In the cabinet frame of an electron microscope, this cross member carries two of the four air isolators that float the column. It spans the 737 mm between two upright steel tubes, 50 × 50 mm with 3 mm walls, and its top, 555 mm above the floor, takes two isolator seats of 130 × 130 mm, centred 280 mm either side of its middle and 30 mm to one side of its centreline; each may press down with 1500 N, the isolator's rating. A cable holder with an M3 stud, 4 mm long, screws into one side, 42 mm from the middle and 40 mm below the top; we need 160 members a year for dry indoor use.

The seats stand 30 mm off the centreline, so the load twists the member as well as bending it. A closed box tube resists both: 50 × 80 × 3 mm in S235, sawn to 737 mm and welded between the posts.

Each seat is 88.5 mm from a post. That gives 1500 N × 88.5 mm = 133 N m at most, on about 15,000 mm³, or 9 MPa. The tube stands on its narrow side, since it sags less that way than lying flat. Its 50 mm width matches the posts' faces.

The posts shut both ends during welding. A 6 mm hole in the middle of the underside lets the heated air out, which would otherwise blow through the last of the bead. The cable holder's M3 thread is tapped straight through the 3 mm wall, which gives six turns, enough for a cable.

The model, in FreeCAD:

```python
"""Isolator beam. The origin is the tube's centre, 40 mm below its top; x runs along the tube, z up."""

import FreeCAD as App
import Part
from FreeCAD import Vector

PITCH = {3: 0.5}
SHEET_T = 1.5
CABINET_W = 840
TUBE = 50
TUBE_WALL = 3
BEAM_H = 80
POST_X = CABINET_W / 2 - SHEET_T - TUBE / 2
SPAN = 2 * POST_X - TUBE
TIE_STUD_D, TIE_STUD_L = 3, 4
TIE_MOUNT = Vector(42, -TUBE / 2, 0)


def pad(length, width, height, r):
    """A rectangle with round corners, extruded along x."""
    box = Part.makeBox(length, width, height, Vector(-length / 2, -width / 2, -height / 2))
    return box.makeFillet(r, [e for e in box.Edges if e.BoundBox.XLength > length / 2])


def box_tube(width, height, length):
    outside = pad(length, width, height, 2 * TUBE_WALL)
    # the bore runs out past both ends
    inside = pad(length + 2, width - 2 * TUBE_WALL, height - 2 * TUBE_WALL, TUBE_WALL)
    return outside.cut(inside)


def make_isolator_beam():
    beam = box_tube(TUBE, BEAM_H, SPAN)
    vent = Part.makeCylinder(6 / 2, BEAM_H / 2 + 1, Vector(0, 0, -BEAM_H / 2 - 1))  # vent for welding
    depth = TIE_STUD_L + 3.5 * PITCH[TIE_STUD_D]
    stud_hole = Part.makeCylinder(TIE_STUD_D / 2, depth + 1, TIE_MOUNT - Vector(0, 1, 0), Vector(0, 1, 0))
    return beam.cut(vent).cut(stud_hole)


result = make_isolator_beam()
Part.show(result)
```
